Tension in a small glass stopcock is set by hand: a nut on the plug's PTFE tail squeezes a rubber ring, and the ring draws the plug into its seat. Design that nut for 2,000 a year.

Distances are from the end of the glass barrel, along the tail:
- The tail is M8 × 1.25 and ends at 14.5 mm, the last 0.8 mm chamfered. One flat, 3.1 mm off axis, interrupts the thread.
- The ring has 3 mm cord and is about 14 mm across. When set, the nut's face stands at 5.4 mm.
- Working pull is 40 N. Setting takes about 125 N mm, and a hard turn reaches 350 N mm.
- Gloved fingers fit and remove it without tools, often, and shouldn't have to look for the right way round.
- It is dry in use, but is washed and steamed at 121 °C.

The tail leaves 9.1 mm beyond the ring, so the nut is 8 mm long and still sits on full thread. The flat removes about a fifth of the engagement. What remains carries 40 N at about 0.6 MPa, which is gentle on a PTFE thread.

Polypropylene bears washing and steam. The nut is injection moulded on a core that unscrews, with the thread along the pull. It parts at the bearing face, and rim and flutes have 1° of draft from there.

The face is 15 mm across and, even at the flutes, reaches past the ring's line of contact. Eight flutes, 0.8 mm deep, give gloved fingers their grip and leave about 2.6 mm of wall outside the thread. Both ends of the hole are countersunk by 0.5 mm, so the thread starts whichever way round the nut is picked up.

Nothing in the nut limits a hard turn; the user stops by the feel of the ring.

The part in FreeCAD (millimetres):

```python
"""Nut. Z = 0 is the bearing face, 5.4 mm from the barrel's end when set; Z points to the tail's free end."""

import math

import FreeCAD as App
import Part
from FreeCAD import Vector

TAIL_D = 8
NUT_D, NUT_H, NUT_EDGE, FLUTES, FLUTE_D, FLUTE_DEPTH, DRAFT = 15, 8, 0.5, 8, 4, 0.8, 1

Z = Vector(0, 0, 1)
inset = NUT_H * math.tan(math.radians(DRAFT))

# the body narrows towards the top and the flutes widen; its seam lies in a flute
nut = Part.makeCone(NUT_D / 2, NUT_D / 2 - inset, NUT_H).rotated(Vector(), Z, 180 / FLUTES)
flute = Part.makeCone(
    FLUTE_D / 2, FLUTE_D / 2 + inset, NUT_H, Vector((NUT_D + FLUTE_D) / 2 - FLUTE_DEPTH, 0, 0)
)
nut = nut.cut([flute.rotated(Vector(), Z, (i + 0.5) * 360 / FLUTES) for i in range(FLUTES)])
nut = nut.removeSplitter()

top = [e for e in nut.Edges if e.CenterOfMass.z > NUT_H - 0.001]
nut = nut.makeChamfer(NUT_EDGE, top)

nut = nut.cut(Part.makeCylinder(TAIL_D / 2, NUT_H))
rims = [
    e for e in nut.Edges
    if isinstance(e.Curve, Part.Circle) and abs(e.Curve.Radius - TAIL_D / 2) < 0.001
]
nut = nut.makeChamfer(NUT_EDGE, rims)  # the thread starts from either end

result = nut
Part.show(result)
```
